- The rear end of a plug-in inspection camera: it locks to the crawler's head and closes the camera's housing.
- Datum: the head's front face, measured forward.
- Head socket: 20 mm bore from 2 to 11 mm, to be sealed; end face at 11 mm with two 2 mm pins on a 12 mm radius, at 30 and 180 degrees, standing out 4 mm.
- A loose nut with an M33 x 1.5 thread, from 12 to 23.8 mm, pulls the camera on. Its lock screw comes in at 20.5 mm.
- Camera sleeve: starts at 24 mm; bore 46 mm to 29.8 mm, then a ramp to 45 mm at 31.2 mm. Six M2.5 screws come through it at 28 mm.
- Inside: a 14 mm connector insert, 9 mm long, and a 37.4 mm round board with M2 screws on a 31 mm circle.
- Torque on the pins: 0.5 N m. Water at 1 bar.
- 150 a year.

Two seals, a thread and a shoulder must share one axis, so the base is turned, in anodised 6061-T6.

The nose is 19.95 mm across, and a groove to 17.6 mm squeezes a 1.5 mm O-ring by 20%. Behind it a flat at 11 mm meets the socket's end face. Two key holes there let the camera on one way only; 0.5 N m puts about 20 N on each pin.

The M33 thread stops at 18.5 mm. Beyond it the neck drops to 30.6 mm, so that the nut's lock screw bears on plain metal and can't bruise the thread.

The front collar follows the sleeve: 45.95 mm, a ramp, then 44.95 mm with the second O-ring's groove. The seal lies ahead of the six screws, whose threads are therefore blind, with 4 mm of wall behind them.

Inside, a 14 mm bore holds the connector, a 24 mm room takes the wiring, and the board rests on a shoulder at 31.5 mm.

The part in CadQuery (millimetres):

```python
"""Camera base."""

import math

import cadquery as cq

PITCH = {1.6: 0.35, 2: 0.4, 2.5: 0.45, 3: 0.5, 4: 0.7, 5: 0.8, 6: 1, 8: 1.25}  # ISO 261 coarse
SMALL_DOWEL = (2, 8)
NUT_L = 24
NUT_THREAD = 33
BASE_THREAD, BASE_RELIEF, BASE_ROOM_Z = (12, 18.5), 30.6, 18  # the lock screw bears behind the thread
COLLAR_Z, KEY_PIN_R, KEY_PIN_ANGLES = 11, 12, (30, 180)  # two pins let the camera on one way only
SLEEVE_BORE = 45
SLEEVE_SCREW_Z = 28
SLEEVE_MOUTH, SLEEVE_RAMP = 46, (29.8, 31.2)  # the base's seal passes clear of the screw holes, and a ramp behind them squeezes it
BASE_END = 35
CAMERA_BOARD_Z = 31.5


def turned(*points):
    """Revolves a profile of (diameter, z) about z."""
    profile = [(d / 2, z) for d, z in points]
    return cq.Workplane("XZ").polyline(profile).close().revolve(360, (0, 0, 0), (0, 1, 0))


def tapped(places, d, depth):
    """Blind threads; the core hole runs two pitches further."""
    pitch = PITCH[d]
    core = round(d - pitch + 0.001, 1 if d > 3 else 2)
    thread = places.circle(d / 2).extrude(-depth)
    return thread.union(places.circle(core / 2).extrude(-(depth + 2 * pitch)))


def key_pins():
    angles = [math.radians(angle) for angle in KEY_PIN_ANGLES]
    return [(KEY_PIN_R * math.cos(a), KEY_PIN_R * math.sin(a)) for a in angles]


band, collar, (start, end) = SLEEVE_BORE - 0.05, SLEEVE_MOUTH - 0.05, BASE_THREAD
base = turned(
    (14, 3), (19, 3), (19.95, 3.8), (19.95, 5.5), (17.6, 5.5), (17.6, 7.5), (19.95, 7.5), (19.95, COLLAR_Z),
    (30, COLLAR_Z), (30, start), (NUT_THREAD - 2, start), (NUT_THREAD, start + 1), (NUT_THREAD, end),
    (BASE_RELIEF, end), (BASE_RELIEF, NUT_L),
    (collar, NUT_L), (collar, SLEEVE_RAMP[0] - 0.2), (band, SLEEVE_RAMP[1] - 0.2), (band, 31.5), (42.6, 31.5),
    (42.6, 33.5), (band, 33.5), (band, BASE_END - 0.6), (band - 1, BASE_END), (38, BASE_END),
    (38, CAMERA_BOARD_Z), (24, CAMERA_BOARD_Z), (24, BASE_ROOM_Z), (14, BASE_ROOM_Z),
)

base = base.cut(
    cq.Workplane("XY", origin=(0, 0, COLLAR_Z))
    .pushPoints(key_pins())
    .circle((SMALL_DOWEL[0] + 0.1) / 2)
    .extrude(SMALL_DOWEL[1] / 2 + 0.5)
)

sleeve_screw = tapped(cq.Workplane("YZ", origin=(SLEEVE_MOUTH / 2, 0, SLEEVE_SCREW_Z)), 2.5, 5.9)
for k in range(6):
    base = base.cut(sleeve_screw.rotate((0, 0, 0), (0, 0, 1), 60 * k))

board_screws = cq.Workplane("XY", origin=(0, 0, CAMERA_BOARD_Z)).pushPoints([(0, 31 / 2), (0, -31 / 2)])
base = base.cut(tapped(board_screws, 2, 4.2))

result = base
```
